Two flat punches hang one behind the other on the slide of a crimping tool, 4.0 and 2.7 mm thick. One M6 screw passes through both, with a cover plate in front and a spacer behind. The screw has to be fully tight, about 10 kN, yet the punches must stay free to move up and down, so that they bear on their setting cams. Something round the screw must therefore take the clamping force between cover and spacer, whose holes are 6.6 mm. The punches are 16 mm wide; their upright slots will be cut to suit, up to 10 mm wide. When idle, the punches hang on this part, and it pulls them off each crimp. It is oiled daily. 600 a year.

A plain tube a little longer than the punches are thick does it. They add up to 6.7 mm, and the sleeve is 6.74: the 0.04 mm over leaves them free without letting them rattle. This length is the only close size, so it is ground.

The bore is 6.2 mm, a close fit on the screw. The outside diameter follows from the clamping force. At 9 mm the ring has 33 mm² and bears 300 N/mm²; at 8 mm it would have 20 mm² and bear about 500. With 9 mm the slots can stay under 10, and the punches keep more than 3 mm beside them. Under 300 N/mm² the sleeve springs 0.01 mm shorter, which leaves the punches 0.03 mm. Heat-treated 42CrMo4 bar of this size yields only at about 900 N/mm², so it isn't squeezed shorter for good, which would clamp the punches. It is turned, drilled and parted off.

The part in OpenSCAD (millimetres):

```openscad
// Punch sleeve. The punch screw tightens on it, so that the punches float and bear on their dials

$fn = 96;

run = 0.04;  // play of a ground sliding face
conductor_y = [-7, -3];
insulation_y = [-10, -7];
tool_gap = 0.3;  // in front of each punch, to the next anvil and to the cutter; the punches can come 0.08 forward, 0.04 on this sleeve and 0.04 with the slide in its guide
insulation_punch_y = [insulation_y[0] + tool_gap, insulation_y[1]];
punch_sleeve = [6.2, 9];
sleeve_y = [insulation_punch_y[0] - run, conductor_y[1]];  // longer than the punches are thick
eps = 0.01;

translate([0, 0, sleeve_y[0]])
    difference() {
        cylinder(d = punch_sleeve[1], h = sleeve_y[1] - sleeve_y[0]);
        translate([0, 0, -eps])
            cylinder(d = punch_sleeve[0], h = sleeve_y[1] - sleeve_y[0] + 2 * eps);
    }
```
